In a toy robot's foot, a compound gear takes the drive from the motor to the next stage. It spins on a fixed 1.5 mm steel pin in a chamber 7.4 mm wide; planes count from one of its end walls. On one side, 9.94 mm away, an acetal motor pinion with 8 teeth of module 0.5 spans 3.7 to 7.1 mm. On the other, 10.44 mm away, an acetal wheel with 33 teeth spans 2.7 to 4.7 mm, and its 3.4 mm hub runs on from there. Pinions in this train are shifted by +0.4 modules, wheels by -0.4.

The first mesh must reduce 4:1 and the second 3.67:1. The motor turns at 8,400 rpm and stalls at 2 mN m. The drive is greased, should run quietly, and needs 120,000 of these a year.

Ratios and mating gears give the tooth counts: a 32-tooth wheel for the motor's pinion, and 9 teeth to drive the 33-tooth wheel. Both are moulded in one piece, so nothing can slip between them. PA6 is chosen because both neighbours are acetal, and unlike plastics wear less on each other and run more quietly.

The wheel is 2 mm wide. Its tip radius of 8.3 mm clears the next gear's hub by 10.44 − 8.3 − 1.7 = 0.44 mm, and it stands 0.4 mm beside that gear's teeth, which the end play of both gears can just use up.

With only 9 teeth, an unshifted pinion would be undercut. The shift of +0.4 thickens the tooth roots and leaves 1 mm of wall over the 1.65 mm bore. At stall the pinion carries 2 × 4 × 0.9 = 7.2 mN m, or 3.2 N at its 2.25 mm pitch radius, which is roughly 3.2 / (2 × 0.5 × 0.3) = 11 MPa in a tooth, with a form factor of 0.3.

A plain hub fills the rest of the chamber, so the gear is 6.9 mm long and floats by 0.5 mm. All teeth lie in one half of the mould and stay concentric.

The model, in CadQuery:

```python
"""First gear, turning about the X axis. The end wall from which planes count lies at x = 6.3."""

import math
import cadquery as cq

MODULE, TEETH, GEAR_SHIFT, BACKLASH = 0.5, ((8, 32), (9, 33), (10, 33)), 0.4, 0.14
GEAR_X = (11.4, 9, 6.6)
GEAR_W = 2
GEAR_PIN_D = 1.5
BOX_X = 15.6
CHAMBER = (6.3, 13.7)


def sin(degrees):
    return math.sin(math.radians(degrees))


def cos(degrees):
    return math.cos(math.radians(degrees))


def tan(degrees):
    return math.tan(math.radians(degrees))


def rod(d, a, b):
    """A pin of diameter d along the X axis, from a to b."""
    return cq.Workplane("YZ", origin=(a, 0, 0)).circle(d / 2).extrude(b - a)


def teeth_outline(teeth, shift, phase, x):
    """An involute gear's outline across X, with a tooth at phase from +Y."""
    pitch, base = MODULE * teeth / 2, MODULE * teeth / 2 * cos(20)
    root, tip = pitch + MODULE * (shift - 1.25), pitch + MODULE * (shift + 1 - 0.2 * (shift > 0))
    middle = (base + tip) / 2

    def involute(r):
        angle = math.acos(min(base / r, 1))
        return math.tan(angle) - angle

    def half(r):
        thickness = MODULE * (math.pi / 2 + 2 * shift * tan(20)) - BACKLASH / 2
        return math.degrees(thickness / (2 * pitch) + involute(pitch) - involute(r))

    def on(r, angle):
        return (r * cos(angle), r * sin(angle))

    outline = cq.Workplane("YZ", origin=(x, 0, 0)).moveTo(*on(root, phase - half(root)))
    for k in range(teeth):
        at = phase + 360 * k / teeth
        if k > 0:
            outline = outline.lineTo(*on(root, at - half(root)))
        outline = (
            outline.lineTo(*on(base, at - half(base)))
            .threePointArc(on(middle, at - half(middle)), on(tip, at - half(tip)))
            .lineTo(*on(tip, at + half(tip)))
            .threePointArc(on(middle, at + half(middle)), on(base, at + half(base)))
            .lineTo(*on(root, at + half(root)))
        )
    return outline.close()


def pinion(stage, a, b):
    return teeth_outline(TEETH[stage][0], GEAR_SHIFT, 0, a).extrude(b - a)


def gear_wheel(stage):
    teeth = TEETH[stage][1]
    return teeth_outline(teeth, -GEAR_SHIFT, 180 + 180 / teeth, GEAR_X[stage]).extrude(GEAR_W)


result = (
    gear_wheel(0)
    .union(pinion(1, GEAR_X[1] - 0.2, GEAR_X[0]))
    .union(rod(3.4, CHAMBER[0] + 0.2, GEAR_X[1] - 0.2))
    .cut(rod(GEAR_PIN_D + 0.15, 0, BOX_X))
)
```
